This link joins a robot's upper-arm twist joint to its elbow, and houses the elbow's drive.

- Datum: the twist joint's output face and axis. An adapter 76 mm across and 14 mm long stands on it, with twelve M5 threads round its side, 8 mm up.
- The elbow's axis crosses 230 mm further on. Its drive's output face lies 43 mm to one side.
- The drive's flange is 85 mm across. Its back, 16 mm behind the output face, takes eight M3 screws on 77.5 mm, and a 3 mm dowel on the same circle stands 4.5 mm out of it. The body behind is 72 mm across. A 90 mm cap closes the far end, 92.5 mm behind the output face, with three M3 screws on 77 mm.
- The forearm is 84 mm wide, starts 46.5 mm from the elbow's axis, and folds ±117 degrees from straight.
- A 5 mm harness runs inside; a cable clip sits outside.
- Load: 72 N m of bending and 57 N m of twist at the adapter, about 52 N m near the elbow.
- 400 a year, for left and right arms.

Two bores at right angles joined by a hollow, tapering body make a casting. I choose investment casting in A356, heat-treated to T6, and mill only collar, seat, rear face and holes.

The collar is 86 mm outside and slides over the adapter. Twelve countersunk screws press the two together, so friction carries bending and twist. From there eight flat sides taper to 34 mm thick and 66 mm wide, 62 mm short of the elbow's axis. This lets the forearm fold. At 117 degrees this thin part clears it by about 8 mm, while a body 84 mm thick would hit it.

With 4 mm walls, 52 N m across the thin way gives about 8 MPa. The elbow drum is 90 mm outside with a 3.5 mm wall, a 12 mm long seat for the drive and three ribs for the cap's screws. The hollow body opens into it for the harness. Two M4 clip threads, one for each side, let one casting serve both arms.

The part in CadQuery (millimetres):

```python
"""Upper arm. z = 0 is the shoulder's centre, and z points to the elbow: the twist joint's output face, the brief's datum, is at z = 170 and the elbow's axis at z = 400. The elbow drive's output faces -y."""

import cadquery as cq

J3_FACE = 170
UPPER_ARM = 400
J4_FACE = 43
ARM_D = 86
ELBOW_D = 90
ELBOW_REAR = 49.5
LINK_WALL = 4
ARM_CLIP_AT = 30
ARM_ROWS = [(169, 44, -44, 44, 19), (186, 44, -44, 44, 19), (192, 38, -41, 42, 15), (216, 37, -40, 41, 15), (338, 17, -26, 40, 7), (349, 18, -26, 40, 7), (358, 22, -26, 40, 7), (368, 30, -26, 40, 7), (380, 36, -26, 40, 7)]  # along, half thickness, from, to across, chamfer

SLEEVE = 1
SPLINE = 70  # circular spline, a plain ring
SCREWS = 8  # in the mounting flange
ADAPTER = 76
COLLAR_SCREW = 5
BODY = SPLINE + 2 * SLEEVE
FLANGE = SPLINE + 15
MOUNT_PCD = SPLINE + 7.5
COVER_PCD = SPLINE + 7

MOUNT_AT, SEAT_L, RIB = 16, 12, 8  # the flange's back, the length of the link's bore behind it, and the ribs beyond
ADAPTER_T = 14
ADAPTER_SCREW_AT = 8
COLLAR_SCREWS = 12
LEAD_IN = 0.5
SLIP = 0.03
PITCH = {3: 0.5}
CLEARANCE = {5: 5.5}
COVER_ANGLES = (30, 150, 270)
DEPTH = J4_FACE + ELBOW_REAR


def radial(z, d, angles):
    """Mouths round a cylinder that stands along z."""
    return [cq.Location((0, 0, z), (0, 0, 1), a) * cq.Location((d / 2, 0, 0), (0, 1, 0), 90) for a in angles]


def staggered(count, start=0):
    return [start + (k + 0.5) * 360 / count for k in range(count)]


def elbow(depth):
    """The plane that lies so far behind the elbow's output face and faces the same way."""
    return cq.Workplane("XZ", origin=(0, depth - J4_FACE, UPPER_ARM))


def behind(depth):
    """The plane that lies so far behind the elbow's output face and faces the other way."""
    return cq.Workplane(cq.Plane(origin=(0, depth - J4_FACE, UPPER_ARM), xDir=(1, 0, 0), normal=(0, 1, 0)))


def drum_room(bore, depth):
    """The room round a cartridge behind its seat, less three ribs for the cover's screws."""
    start = MOUNT_AT + SEAT_L
    length = depth - start
    ribs = (
        behind(start)
        .polarArray(COVER_PCD / 2, COVER_ANGLES[0], 360, len(COVER_ANGLES))
        .circle(RIB / 2)
        .extrude(length)
        .polarArray((COVER_PCD + RIB) / 2, COVER_ANGLES[0], 360, len(COVER_ANGLES))
        .rect(RIB, RIB)
        .extrude(length)
    )
    return behind(start).circle(bore / 2).extrude(length).cut(ribs)


def facets(z, half, y0, y1, corner, inset=0.0):
    half, y0, y1, corner = half - inset, y0 + inset, y1 - inset, corner - 0.58 * inset
    points = [(half, y0 + corner), (half, y1 - corner), (half - corner, y1), (corner - half, y1), (-half, y1 - corner), (-half, y0 + corner), (corner - half, y0), (half - corner, y0)]
    return cq.Sketch().polygon(points + points[:1]).vertices().fillet(8 - inset).moved(cq.Location((0, 0, z)))


def upper_arm_room(wall=LINK_WALL):
    _, half, _, y1, corner = ARM_ROWS[4]
    rows = [(J3_FACE, *ARM_ROWS[2][1:]), *ARM_ROWS[2:5]] + [(UPPER_ARM - end, half, -16, y1, corner) for end in (46, 20)]
    bore = (
        cq.Workplane("XY", origin=(0, 0, J3_FACE + ADAPTER_T - 1))
        .circle((ADAPTER + 5 - 2 * wall) / 2)
        .extrude(UPPER_ARM - ADAPTER_T + 1)
    )
    return cq.Workplane("XY").placeSketch(*[facets(*row, wall) for row in rows]).loft(ruled=True).intersect(bore)


def upper_arm_casting():
    """Round at the twist joint, then eight facets that thin toward the elbow's drum."""
    surround = (
        cq.Workplane("XY", origin=(0, 0, J3_FACE - 2))
        .circle(ARM_D)
        .extrude(102)
        .cut(cq.Workplane("XY", origin=(0, 0, J3_FACE)).circle(ARM_D / 2).extrude(100))
    )
    return (
        cq.Workplane("XY")
        .placeSketch(*[facets(*row) for row in ARM_ROWS])
        .loft(ruled=True)
        .cut(surround)
        .union(elbow(DEPTH).circle(ELBOW_D / 2).extrude(DEPTH - 1))
        .cut(elbow(MOUNT_AT).circle((FLANGE + 0.6) / 2).extrude(MOUNT_AT))
        .cut(drum_room(ELBOW_D - 7, DEPTH))
        .cut(upper_arm_room())
    )


arm = upper_arm_casting()

# Where a link takes a cartridge. In a drum the bore goes on through the ribs to the rear face.
seat_bore = BODY + 0.05
dowel = 3 + SLIP
arm = (
    arm.copyWorkplane(elbow(MOUNT_AT))
    .pushPoints([(0, 0)])
    .cskHole(seat_bore, seat_bore + 2 * LEAD_IN, 90, DEPTH - MOUNT_AT)
    .copyWorkplane(elbow(MOUNT_AT))
    .polarArray(MOUNT_PCD / 2, 180 / SCREWS, 360, SCREWS)
    .cboreHole(3 - PITCH[3], 3, 7, 7 + 3 * PITCH[3])
    .copyWorkplane(elbow(MOUNT_AT))
    .pushPoints([(MOUNT_PCD / 2, 0)])
    .cboreHole(dowel - 0.2, dowel, 5, 5.5)
)

# the cover's screws
arm = (
    arm.copyWorkplane(behind(DEPTH))
    .polarArray(COVER_PCD / 2, COVER_ANGLES[0], 360, len(COVER_ANGLES))
    .cboreHole(3 - PITCH[3], 3, 8, 8 + 3 * PITCH[3])
)

# for the right and the left arm
arm = (
    arm.copyWorkplane(cq.Workplane("XY"))
    .pushPoints(radial(J3_FACE + ARM_CLIP_AT, ARM_D, (315, 225)))
    .hole(4, 7)
)

# Where a link's collar slides over an adapter.
arm = (
    arm.copyWorkplane(cq.Workplane(cq.Plane(origin=(0, 0, J3_FACE), xDir=(1, 0, 0), normal=(0, 0, -1))))
    .pushPoints([(0, 0)])
    .cskHole(ADAPTER, ADAPTER + 2 * LEAD_IN, 90, ADAPTER_T)
    .copyWorkplane(cq.Workplane("XY"))
    .pushPoints(radial(J3_FACE + ADAPTER_SCREW_AT, ARM_D, staggered(COLLAR_SCREWS)))
    .cskHole(CLEARANCE[COLLAR_SCREW], 2 * (1.12 * COLLAR_SCREW + 0.3), 90, (ARM_D - ADAPTER) / 2 + 1)
)

result = arm
```
